A counterbalanced forklift carries a stack of three weights in its tail, on four M20 rods. This is the middle one. Datum: x from the centre line, y rearward from the front axle, z from the ground.

- It must weigh at least 310 kg, with its centre at least 1,200 mm behind the axle.
- It lies on the lower weight at z = 632.4. A 101.6 mm weight and 18 mm nuts go on above it, and the rods end at z = 908.
- Rods: (±290, 1,110) and (±230, 1,320).
- A bulkhead ends at y = 1,031.
- At z = 785 the tail cover's inside is at x = ±436 where y = 1,288. It narrows by 25 degrees a side and ends at y = 1,466, with corners of 226 mm radius.
- A steering motor with a 154 mm flange at (0, 1,120) and a 140 mm bearing cap at (0, 1,300) must be reached, and the motor lifted out, from above.
- 200 a year.

Mass in a tight space asks for dense, cheap material. Mild steel slab is denser than cast iron and needs no pattern, so the weight is flame-cut from 152.4 mm slab, drilled for the rods, tapped for two eyebolts and painted. The rods leave room for 156 mm.

The outline follows the cover: 830 mm wide, flanks slanting in by 25 degrees over the last 142 mm, 200 mm corners, and a back at y = 1,458. The front stands 3 mm off the bulkhead. At the top edge the round corners clear the cover by over 4 mm. A slab 840 mm wide would come within 2 mm of it there, and a torch can stray further than that in slab this thick.

A well 164 mm wide, open to the front, runs back to y = 1,378. The motor's flange passes it with 5 mm on each side, and the bearing cap's rear edge at y = 1,370 is clear too.

The net area is about 280,500 mm², so the mass is 280,500 x 152.4 x 7.85e-6 = 336 kg. Its centre lies about 1,245 mm behind the axle. The four rod holes are 22 mm, which lets the slab drop over the rods despite small errors in drilling.

A sling round the slab would be trapped on the weight below. So it has two M16 holes for eyebolts, tapped 30 mm deep in its top at (±250, 1,245), in line with its centre of mass, and hangs level. The eyebolts come out before the next weight goes on.

The model, in build123d:

```python
"""Middle counterweight. x and y are the truck's; the underside lies on z = 0, which is 632.4 mm above the ground."""

import math
from build123d import *

CLEAR = {3: 3.4, 4: 4.5, 5: 5.5, 6: 6.6, 8: 9, 10: 11, 12: 13.5, 14: 15.5, 16: 17.5, 20: 22}
SIDES = (1, -1)  # left, right
SLAB_T = 152.4
SLAB_HALF, SLAB_FRONT, SLAB_BACKS, SLAB_NOSE, SLAB_R = 415, 1034, (1478, 1458, 1425), 142, 200
UPPER_WELL = (82, 1378)
TIE_RODS = [(s * x, y) for s in SIDES for x, y in ((290, 1110), (230, 1320))]
EYEBOLTS, EYEBOLT_THREAD = [(s * 250, 1245) for s in SIDES], (16, 30)  # in line with the centre of mass; M16, depth
REAR_ANGLE = 25
CUT = Mode.SUBTRACT


def tan(angle):
    return math.tan(math.radians(angle))


def whole(half):
    """A symmetric outline from its +x half."""
    return [*half, *[(-x, y) for x, y in reversed(half) if x]]


def outline(points, mode=Mode.ADD):
    return Polygon(*points, align=None, mode=mode)


def holes(d, places):
    with Locations(*places):
        Circle(d / 2, mode=CUT)


def rear_plan(half, front, corner, deep, angle, radius):
    """The plan of the truck's tail: straight sides, slanted flanks, round corners and a flat back."""
    with BuildSketch() as plan:
        outline(whole([(half, front), (half, corner), (half - deep * tan(angle), corner + deep)]))
        fillet(plan.vertices().group_by(Axis.Y)[-1], radius)
    return plan.sketch


back = SLAB_BACKS[1]
well = UPPER_WELL
thickness = SLAB_T

with BuildPart() as weight:
    with BuildSketch():
        add(rear_plan(SLAB_HALF, SLAB_FRONT, back - SLAB_NOSE, SLAB_NOSE, REAR_ANGLE, SLAB_R))
        with Locations((0, SLAB_FRONT)):
            RectangleRounded(2 * well[0], 2 * (well[1] - SLAB_FRONT), 60, mode=CUT)
        holes(CLEAR[20], TIE_RODS)
    extrude(amount=thickness)
    with Locations(*[(x, y, thickness) for x, y in EYEBOLTS]):
        Hole(EYEBOLT_THREAD[0] / 2, EYEBOLT_THREAD[1])

result = weight.part
```
